Please design the core of a slipping clutch that sits on a gearmotor's shaft and protects the teeth at 4.5 N m. z counts from its inboard end, in mm.

The shaft is 8 round, reaches to z 17.5 and has a 3 mm cross hole at z 5.5. On the core sit, in this order: a friction lining, 26×16.3×1, from z 2; a gear with a bore of 16.05 and a web from z 3 to 8, which must turn freely when it slips; a second lining; a pressure plate from z 9 to 11.5, whose eye is 16.4 round with flats 12.7 apart, and which must not turn; three disc springs of bore 12.2, up to z 14.3; and an M12×1 lock nut, 4 thick.

The springs press with 600 N. The drive unit's plate ends 0.5 behind z 0. The space is sealed and dry. We need 240 a year.

Thread, shaft bore and friction flange must share one axis, so the core is turned, reamed and threaded in one chucking. Stainless 303 cuts cleanly and does not rust against the linings.

A flange of 26 x 2 mm backs the first lining. The gear turns on a land of 15.95 mm, with 0.1 mm of play. From z 8.2 on, two flats 12.4 mm apart keep the pressure plate from turning; they miss the 12 mm thread.

A 3 mm pin through core and shaft carries the torque: 4.5 N m / 8 mm = 560 N on each shear face, or 80 MPa. It lies under the gear's bore, which keeps it from working out.

The thread relief is 10.4 mm across and leaves 1.2 mm of wall round the shaft; 600 N pull on it with 17 MPa. The relief ends at z 11.9, almost all under the plate, so the springs are centred by the thread. At 19 mm the core ends just past the nut.

The part in build123d (millimetres):

```python
"""Clutch hub."""

from build123d import *

SIDES = (1, -1)  # left, right
SHAFT_D = 8
DOWEL_HOLE = 2.98
CLUTCH_Y, CLUTCH_D, CLUTCH_FLANGE, CLUTCH_LAND_D, CLUTCH_FLATS, CLUTCH_THREAD, CLUTCH_L = 76.5, 26, 2, 15.95, 12.4, 12, 19
LINING_T = 1
WEB_T = 5
WEB_Y = CLUTCH_Y + CLUTCH_FLANGE + LINING_T
PRESSURE_Y = WEB_Y + WEB_T + LINING_T
CLUTCH_LAND_L = PRESSURE_Y + 1.3 - CLUTCH_Y  # the plate covers the relief, so the thread centres the disc springs
CLUTCH_RELIEF, CLUTCH_FLATS_Z = (10.4, 1.6), PRESSURE_Y - 0.8 - CLUTCH_Y
CROSS_PIN_Y = WEB_Y + WEB_T / 2
THREAD_CHAMFER = 0.7


def half_section(*points):
    """The face through (radius, z) points, to be revolved about Z."""
    return Face(Wire.make_polygon([(r, 0, z) for r, z in points]))


def rod(d, start, way, length):
    """A round boss or bore."""
    return Solid.make_cylinder(d / 2, length, Plane(start, z_dir=way))


def block(xs, ys, zs):
    """A wall, rib or pocket between two values on each axis."""
    return Solid.make_box(*(abs(b - a) for a, b in (xs, ys, zs)), Plane((min(xs), min(ys), min(zs))))


LEFT = (0, 1, 0)

bore, land, thread, (relief, relief_w) = SHAFT_D / 2, CLUTCH_LAND_D / 2, CLUTCH_THREAD / 2, CLUTCH_RELIEF
with BuildPart() as hub:
    revolve(half_section((bore, 0), (CLUTCH_D / 2, 0), (CLUTCH_D / 2, CLUTCH_FLANGE), (land, CLUTCH_FLANGE), (land, CLUTCH_LAND_L),
                         (relief / 2, CLUTCH_LAND_L), (relief / 2, CLUTCH_LAND_L + relief_w), (thread, CLUTCH_LAND_L + relief_w),
                         (thread, CLUTCH_L - THREAD_CHAMFER), (thread - THREAD_CHAMFER, CLUTCH_L), (bore, CLUTCH_L)), Axis.Z)
    add([block((-land, land), (s * CLUTCH_FLATS / 2, s * CLUTCH_D), (CLUTCH_FLATS_Z, CLUTCH_L)) for s in SIDES], mode=Mode.SUBTRACT)
    add(rod(DOWEL_HOLE, (0, -CLUTCH_D, CROSS_PIN_Y - CLUTCH_Y), LEFT, 2 * CLUTCH_D), mode=Mode.SUBTRACT)

result = hub.part
```
